The front end of a lathe spindle runs in angular contact ball bearings, set back to back with a space between the second and the third. This part fills that space on the shaft.
- Shaft: 100 mm diameter, ground; the part is slid on by hand
- Bearings: the faces of the two inner rings stand 20 mm apart; each ring measures 116 mm outside, and its bore has a 1 mm chamfer
- A lock nut on the shaft clamps the inner rings through this part
- Round it, a stationary ring with a bore of 134 mm holds the outer rings apart; the two lengths together decide the bearings' preload
- 4,000 rpm, in bearing grease
- 300 a year

This ring looks trivial, but its length and the squareness of its ends decide how the bearings run. In a back-to-back set, an inner spacer shorter than the outer one raises the preload, and a longer one lowers it. I therefore grind it to 20 mm as a pair with the stationary ring. Its ends must also be parallel, since the nut would otherwise tilt the inner rings and make the spindle run out.

It is turned from C45 tube, which leaves little to remove. The bore of 100.05 mm slides over the shaft, and a 0.8 mm lead-in at one end helps it start. The outside of 114 mm stays within the 116 mm inner rings, so the ring bears on them alone, with a wall of 7 mm. It clears the stationary ring by 10 mm all round.

CAD program (build123d, mm):

```python
"""Inner spacer."""

from build123d import *

THRUST = 7602025  # a bearing from elsewhere in the lathe, not used for this part
ANGULAR = {THRUST: (25, 52, 15, 7, 15), 7018: (90, 140, 24, 14.5, 21), 7020: (100, 150, 24, 14.5, 23)}  # bore, outside, width, ball, balls
FRONT_BEARINGS = (75, 99, 143)
SPACER_LEAD_IN = 0.8
CUT = Mode.SUBTRACT


def outline(points, radius=0):
    """A polygon; a third number after a corner is its own radius."""
    with BuildSketch() as shape:
        Polygon(*[p[:2] for p in points], align=None)
        for p in points:
            if r := p[2] if len(p) > 2 else radius:
                fillet(shape.vertices().sort_by_distance((*p[:2], 0))[0], r)
    return shape.sketch


def turned(points):
    """A profile of radius and z, revolved about z."""
    with BuildPart() as body:
        with BuildSketch(Plane.XZ):
            add(outline(points))
        revolve(axis=Axis.Z)
    return body.part


def groove(inner, outer, z0, z1):
    add(turned([(inner / 2, z0), (outer / 2, z0), (outer / 2, z1), (inner / 2, z1)]), mode=CUT)


def rim(d, z0, z1, start=0, end=0):
    """Radius and z of one step of a profile, with its chamfers; in a bore these are negative."""
    r = d / 2
    return [*[(r - start, z0)] * bool(start), (r, z0 + abs(start)), (r, z1 - abs(end)), *[(r - end, z1)] * bool(end)]


def lathe_work(outside, inside=None, grooves=()):
    """Revolves what lies between two profiles that rise along z, and cuts the grooves."""
    add(turned(outside + (inside or [(0, outside[0][1]), (0, outside[-1][1])])[::-1]))
    for size in grooves:
        groove(*size)


SPACER_Z = FRONT_BEARINGS[1] + ANGULAR[7020][2]
INNER_SPACER, OUTER_SPACER = ((*diameters, FRONT_BEARINGS[2] - SPACER_Z) for diameters in ((100.05, 114), (134, 149.95)))


def make_spacer(inner, outer, length):
    """A ring on a shaft, with a lead-in"""
    with BuildPart() as ring:
        lathe_work(rim(outer, 0, length), rim(inner, 0, length, -SPACER_LEAD_IN))
    return ring.part


result = make_spacer(*INNER_SPACER)
```
